Please design the large pulley that turns the vacuum spindle of a wafer prealigner. Datum: the spindle's axis and the top face of the locknut that clamps the pulley from below; z is up.

The spindle's end is 12 in diameter, with a 2 mm cross pin at z 2.3 standing 1.5 proud on one side. The spindle's shoulder and a spring washer, 17.3 to 21 across, both rest on the pulley at z 4. A fixed bearing boss, 46 in diameter with a 24 opening, starts at z 4.3 and goes up. A hose barb passes over everything from z 11.8, and the housing's floor is at z -3.7.

The belt is 3GT, 6 wide, running from z 3.3 to 9.3, with a back 1.25 thick. It comes from a 14-tooth pulley, and we need 5.5:1. Belt pull is 40 N and torque is limited to 0.18 N m. The room is dry and extracted. 300 a year.

The ratio fixes 14 x 5.5 = 77 teeth, an outside diameter of 72.77. The belt runs at the height of the fixed boss, so the pulley becomes a cup: bore 62 round the 46 boss, 8 clear all round, with a web 3 thick that stays 1.3 below it. Under the tooth gaps the rim is still 4.2 thick, ample for 40 N.

A hub of 22 rises to z 4 and carries both the spindle's shoulder and the spring washer. The pin runs in a broached keyway 2.03 wide, which also fixes the pulley's angle. At 0.18 N m it takes some 27 N.

I turn it from aluminium for low inertia, then mill the gaps. Their R0.9 roots and flanks opening by 15 degrees suit a small end mill. The toothed face is 7 wide, 0.5 more than the belt on each side. A flange of 75.5 below it just covers the belt's back.

The part in CadQuery (millimetres):

```python
"""Chuck pulley. A cup round the fixed bearing boss, so that the belt pulls level with the lower bearing. Origin: the axis, on the underside.

Names that end in _z are heights over the housing's underside, which lies 6.7 below the origin.
"""

import math
import cadquery as cq

slip = 0.03  # play of a pilot in its seat; a dowel's free hole is reamed this much over
edge = 0.3  # the keyway's room past the pin's end
boss_z = 11
lip_t = 1.5
lower_bearing_z = boss_z + lip_t
preload_t = 1
wave_t = 0.8
hub_top_z = lower_bearing_z - preload_t - wave_t
hub_bore, hub_h, hub_d = 12, 4, 22
hub_z = hub_top_z - hub_h
pin_d = 2
pin_proud = 1.5
keyway_to = hub_bore / 2 + pin_proud + edge
belt_pitch = 3
belt_w = 6
belt_z = 10
cord_offset = 0.38
gap_h, gap_flank, tip_r = 1.16, 15, 0.3  # the pulleys' gaps: depth, opening of each flank in degrees, and the tips' radius
chuck_gap_r = 0.9
chuck_teeth, face_w = 77, 7  # with a wafer on, the load's inertia is 20 times the rotor's
teeth_z = belt_z - (face_w - belt_w) / 2
chuck_pulley_d = chuck_teeth * belt_pitch / math.pi - 2 * cord_offset
rim_flange_d, cup_d, web_t = 75.5, 62, 3


def turned(*profile):
    """Revolves a closed profile of (diameter, z) about z."""
    points = [(d / 2, z) for d, z in profile]
    return cq.Workplane("XZ").polyline(points).close().revolve(360, (0, 0, 0), (0, 1, 0))


def gap_side(d, root_r):
    """One side of the tooth gap on +x: where the root meets the flank, the flank the tip's radius, the middle of that radius, and where it meets the rim."""
    flank, root, tips = math.radians(gap_flank), d / 2 - gap_h + root_r, d / 2 - tip_r
    across = cq.Vector(-math.sin(flank), math.cos(flank))
    angle = flank + math.asin((root_r + tip_r - root * math.sin(flank)) / tips)
    outward = cq.Vector(math.cos(angle), math.sin(angle))
    tip = outward * tips
    points = (
        cq.Vector(root, 0) + across * root_r,
        tip - across * tip_r,
        tip + (outward - across).normalized() * tip_r,
        outward * (d / 2),
    )
    return [(p.x, p.y) for p in points]


def tooth_gaps(d, teeth, root_r, z0):
    side = gap_side(d, root_r)
    root, flank, tip, rim = side
    root_m, flank_m, tip_m, rim_m = [(x, -y) for x, y in side]
    gap = (
        cq.Workplane("XY", origin=(0, 0, z0))
        .moveTo(*root_m)
        .threePointArc((d / 2 - gap_h, 0), root)
        .lineTo(*flank)
        .threePointArc(tip, rim)
        .lineTo(d / 2 + 1, rim[1])
        .lineTo(d / 2 + 1, rim_m[1])
        .lineTo(*rim_m)
        .threePointArc(tip_m, flank_m)
        .close()
        .extrude(face_w)
        .val()
    )
    return cq.Workplane("XY").polarArray(0, 0, 360, teeth).eachpoint(lambda loc: gap.moved(loc))


rim = teeth_z - hub_z
pulley = turned(
    (hub_bore + slip, 0), (rim_flange_d, 0), (rim_flange_d, rim), (chuck_pulley_d, rim), (chuck_pulley_d, rim + face_w), (cup_d, rim + face_w),
    (cup_d, web_t), (hub_d, web_t), (hub_d, hub_h), (hub_bore + slip, hub_h),
)
pulley = pulley.cut(tooth_gaps(chuck_pulley_d, chuck_teeth, chuck_gap_r, rim))
keyway = cq.Workplane("XY").center(keyway_to / 2, 0).rect(keyway_to, pin_d + slip).extrude(hub_h)

result = pulley.cut(keyway)
```
